Lower part of a hollow lid knob, 50,000 a year. The fingers hook under it to lift a 0.5 kg glass lid.

Datum: the underside of the knob's floor, on its axis. It stands on a conical base whose flat top is 24 mm across, with a 5.5 mm hole. An M5 screw comes up through that and pulls with about 200 N on a weld nut fixed inside your floor. The nut is 10 mm across flats and 4 mm high, with a round pilot 6.8 mm across and 0.6 mm long that points down. The pilot must not touch the base.

A domed cap, 53 mm across, closes the top. The joint must be watertight and disappear when polished. Keep the joint within 20 mm of the datum.

The lid sits over steam and is washed and soaked.

The shell is a cup that flares: about 26 mm at the waist, close to the base's 24 mm top, and 53 mm at the top, matching the cap. That gives the fingers 14 mm of overhang all round. It is 16.5 mm high, and its edge ends upright so the cap's edge meets it squarely for the weld.

Sheet thickness follows from the nut. The floor is 0.8 mm thick and the pilot 0.6 mm long, so the pilot ends inside its 7 mm hole and the floor itself sits on the base and takes the screw's pull.

Stainless 304 welds cleanly to nut and cap and polishes to one surface. The shell is blanked, drawn in two steps, trimmed and pierced. The wall never narrows upward, so it strips from the punch. Polishing waits until the cap is on.

The model, in FreeCAD:

```python
"""Knob shell."""

import math

import FreeCAD as App
import Part
from FreeCAD import Vector

GRAB_D, GRAB_H, GRAB_T, GRAB_BEND = 53, 16.5, 0.8, 2
WAIST_D, FLARE_D, FLARE_H, FLARE_R = 25, 29, 7.5, 10
NUT_HOLE = 7
GRAB = [(0, 0), (WAIST_D / 2, 0, GRAB_BEND), (FLARE_D / 2, FLARE_H, FLARE_R), (GRAB_D / 2, GRAB_H - 1.2, GRAB_BEND), (GRAB_D / 2, GRAB_H)]


def bends(rows, thickness=0):
    """Start, middle and end of the arc at each bend, on a line that lies thickness to the left of rows."""
    arcs = []
    for before, row, after in zip(rows, rows[1:], rows[2:]):
        corner, radius = Vector(row[0], 0, row[1]), row[2]
        back = (Vector(before[0], 0, before[1]) - corner).normalize()
        ahead = (Vector(after[0], 0, after[1]) - corner).normalize()
        inward = (back + ahead).normalize()
        half = back.getAngle(ahead) / 2
        reach = radius / math.tan(half)
        center = corner + inward * (radius / math.sin(half))
        points = (corner + back * reach, center - inward * radius, corner + ahead * reach)
        # a left bend gets tighter on its left side, a right bend wider
        turn = 1 if back.cross(ahead).y > 0 else -1
        scale = 1 - turn * thickness / radius
        arcs.append([center + (point - center) * scale for point in points])
    return arcs


# Section of the sheet: out along the outside, back along the inside
edges = []
last = Vector(NUT_HOLE / 2, 0, 0)
for start, middle, end in bends(GRAB):
    edges += [Part.makeLine(last, start), Part.Arc(start, middle, end).toShape()]
    last = end
for point in (Vector(GRAB_D / 2, 0, GRAB_H), Vector(GRAB_D / 2 - GRAB_T, 0, GRAB_H)):
    edges.append(Part.makeLine(last, point))
    last = point
for start, middle, end in reversed(bends(GRAB, GRAB_T)):
    edges += [Part.makeLine(last, end), Part.Arc(end, middle, start).toShape()]
    last = start
for point in (Vector(NUT_HOLE / 2, 0, GRAB_T), Vector(NUT_HOLE / 2, 0, 0)):
    edges.append(Part.makeLine(last, point))
    last = point
section = Part.Face(Part.Wire(edges))

result = section.revolve(Vector(0, 0, 0), Vector(0, 0, 1), 360)
Part.show(result)
```
